Six straight legs join the base of a measuring machine to its top. This is the front leg; 1,200 are needed a year.

Requirements, measured along the leg from the centre of its lower ball:
- The lower end piece has a shoulder 22 mm across at 19 mm, then a plug 19.3 mm across and 20 mm long.
- The upper ball's centre is at 511.28 mm. Its end piece has a sleeve with a 22.2 mm bore, 17 mm deep, whose floor is at 489.28 mm.
- Both end pieces are bonded on, in a gap of 0.1 mm all round.
- The leg carries up to 400 N, push or pull, and may change length by no more than 0.02 mm under it.
- It stands in shop air with oil mist, at 10 to 40 °C.

Stiffness decides here. A 22 × 1.5 mm steel tube has a section of 96.6 mm², so 400 N changes its length by 400 × 470 / (205,000 × 96.6) = 0.0095 mm. The same tube in aluminium would move about 0.028 mm and fail. Buckling is far off: the tube would yield first, at about 23 kN.

The tube is sawn from welded S235 stock to 470.2 mm. That is 0.08 mm under the 470.28 mm between shoulder and floor. Bonded hard against both, it brings the balls 0.08 mm closer together, which six ball-ended legs allow without strain.

The raw bore of 19 mm is too small for the plug and carries a weld seam. Reaming the lower end to 19.5 mm, 21 mm deep, removes the seam and gives the 0.1 mm adhesive gap. The wall there is still 1.25 mm. The outside fits the upper sleeve as supplied. Powder coating protects the steel; both bonded ends are masked, so the adhesive keeps its gap and grips bare metal.

CAD program (CadQuery, mm):

```python
"""Front tube. Its lower, reamed end lies at Z = 0, which is 19 mm above the centre of the lower ball; +Z runs up the leg."""

import math
import cadquery as cq

TUBE_D = 22
TUBE_WALL = 1.5
TUBE_SEAT = 19.5  # each tube is reamed for its foot's plug, which takes out the weld seam and the scatter of the raw bore
END_SINK = 4
END_SHOULDER = 19
END_GRIP = 20
PAD_Z = 75
NODE_Z = 578
TUBE_FEET = {"front": (-142, 238), "side": (214, 241), "rear": (252, 213)}  # left side
TUBE_HEADS = {"front": (120, 294, 6), "side": (120, 281, -15), "rear": (0, 288, 12.5)}  # direction about Z in degrees, radius, offset to the side
LEAD_IN = 0.4


def polar(angle, radius, side=0, z=0):
    a = math.radians(angle)
    return cq.Vector(radius * math.cos(a) - side * math.sin(a), radius * math.sin(a) + side * math.cos(a), z)


def tube_length(kind):
    """A tube is bonded hard against its foot's shoulder and the floor of its head's sleeve."""
    foot = cq.Vector(*TUBE_FEET[kind], PAD_Z - END_SINK)
    head = polar(*TUBE_HEADS[kind], NODE_Z + END_SINK)
    return math.floor(10 * ((head - foot).Length - END_SHOULDER - SLEEVE_FLOOR)) / 10


SLEEVE_FLOOR = END_SHOULDER + 3
kind = "front"

r = TUBE_SEAT / 2
core = r - 0.04  # the drill, before reaming
depth = END_GRIP + 1
deep = depth + 1  # how deep the full diameter of the drill goes

# The reamed bore has a countersink at its mouth and ends in the drill's point.
bore = (
    cq.Workplane("XZ")
    .polyline([
        (0, -0.01),
        (r + LEAD_IN, -0.01),
        (r + LEAD_IN, 0),
        (r, LEAD_IN),
        (r, depth),
        (core, depth),
        (core, deep),
        (0, deep + 0.6 * core),
    ])
    .close()
    .revolve(360, (0, 0, 0), (0, 1, 0))
)

result = (
    cq.Workplane("XY")
    .circle(TUBE_D / 2)
    .circle(TUBE_D / 2 - TUBE_WALL)
    .extrude(tube_length(kind))
    .cut(bore)
)
```
